Design the fixed half of a wheel fork's swivel for a cage that rides on the top edge of a tank. It goes under a horizontal 80 mm square tube, 410 mm long, that runs toward the tank. Below it lies the fork's flat top plate, with an upright pin of 29.7 mm diameter, 29 mm high from that plate's underside, and two M12 threads 70 mm either side of the pin, square to the tube. The fork's plate is 15 mm thick. The fork must turn 19° each way and then be locked from above by two M12 bolts with 24 mm washers. It must also fit in a second position, 80 mm further along the tube. The wheel presses up with as much as 7.4 kN. Two per machine, 24 a year, outdoors.

Two positions and a lockable swing can all be cut into one flat plate, so the pad is laser-cut from 15 mm S235 and welded under the tube. The wheel's load presses it against the tube, and the weld has little to hold.

Two 30 mm holes, 80 mm apart, take the pin. Round each lie two curved slots at 70 mm radius, 13 mm wide. They reach 18.6° each way, and the bolt's half millimetre of play adds the rest to 19°. The slots of the two positions stay about 22 mm apart.

The pad is 200 mm across the tube, so the bolts stand outside it: at full swing a washer's inner edge is 54 mm from the middle and the tube's side 40 mm, which leaves 14 mm. Along the tube it measures 210 mm, and 50 mm of plate remain beyond each pin hole. At 15 mm thickness the pin ends 1 mm below the pad's top face and can't touch the tube.

CAD program (build123d, mm):

```python
"""Swivel pad."""

import math
from build123d import *

SEATS = 80  # a second seat for the fork, further in over the tank, for small tanks, whose edge bulges further out between the wheels
PAD = (200, 130 + SEATS)
PAD_T = 15
KINGPIN, LOCK_R, SWIVEL = 30, 70, 19  # 19 degrees suit a tank of 4.5 m

reach = SWIVEL - math.degrees(0.5 / LOCK_R)
with BuildPart() as part:
    with BuildSketch():
        RectangleRounded(*PAD, 15)
        with GridLocations(0, SEATS, 1, 2):
            Circle(KINGPIN / 2, mode=Mode.SUBTRACT)
            for middle in (0, 180):
                SlotArc(CenterArc((0, 0), LOCK_R, middle - reach, 2 * reach), 13, mode=Mode.SUBTRACT)
    extrude(amount=PAD_T)

result = part.part
```
